Clamps a fibre cable's pulling yarn and its jacket to a plug.
- Datum: the end of the sleeve nearest the plug; mm toward the cable.
- Metal post inside: 3.2 diameter from 0 to 4.0, with a groove 2.7 in diameter from 1.4 to 2.9.
- Aramid yarn lies 0.1 thick over the post.
- Cable jacket: soft, 3.0 diameter, begins at 5.0.
- A boot slides over afterwards. Its room is 4.3 across up to 4.0, then narrows to 4.0 at 5.0 and 3.9 at 8.3.
- Cable pull: 70 N, which must not reach the fibre.
- Each cord has two, so 1,000,000 a year.

The sleeve must deform once, stay put and cost little, so it is aluminium 3003, cold-extruded as a stepped tube and tumbled. Turning it from bar would waste (3.4 / 4.2)² = 66% of the metal at the wide end.

The wall is 0.4. The wide end has a 3.4 bore, which is the post plus yarn, and is 4.2 outside, so it passes under the boot. The crimp sinks it into the post's groove, to a 2.9 bore, and the yarn is trapped in that bend instead of being held by friction alone.

The sleeve steps down between 4.2 and 5.0 to meet the jacket. There the crimp closes the bore from 3.0 to 2.7, a 10% squeeze, along 1.8 mm. The tail opens back to 3.0 as a bell mouth, so that no edge cuts the jacket. Total length is 8.0. The hold at 70 N is to be proved by a pull test.

The part in CadQuery (millimetres):

```python
"""Crimp sleeve. As crimped: the wide end locks the yarn in the post's groove, the narrow end grips the jacket.

z runs toward the cable. The brief's datum, the sleeve's end nearest the plug, is at z = 2.2.
"""

import cadquery as cq

JACKET_D = 3.0
POST_D = 3.2
POST_START = 2.2
SLEEVE_STEP = 6.4
JACKET_START = 7.2
SLEEVE_END = 10.2
WAIST_D, WAIST_START, WAIST_W = 2.7, 3.6, 1.5  # the groove that the yarn is crimped into
YARN = 0.1
SLEEVE_WALL = 0.4
JACKET_GRIP_D = 2.7


def crimped(over):
    """The line of the crimp through the post's groove, this far over the post."""
    flank, end = 0.4, WAIST_START + WAIST_W
    return [(d + 2 * over, z) for d, z in ((POST_D, WAIST_START), (WAIST_D, WAIST_START + flank), (WAIST_D, end - flank), (POST_D, end))]


def jacket_grip():
    """The line of the crimp over the jacket, with a bell mouth at its tail."""
    flank = 0.6
    return [(JACKET_GRIP_D, JACKET_START + flank), (JACKET_GRIP_D, SLEEVE_END - flank), (JACKET_D, SLEEVE_END)]


bore = [(POST_D + 2 * YARN, POST_START), *crimped(YARN), (POST_D + 2 * YARN, SLEEVE_STEP), *jacket_grip()]
steps = bore + [(d + 2 * SLEEVE_WALL, z) for d, z in bore[::-1]]

result = (
    cq.Workplane("XZ")
    .polyline([(d / 2, z) for d, z in steps])
    .close()
    .revolve(360, (0, 0, 0), (0, 1, 0))
)
```
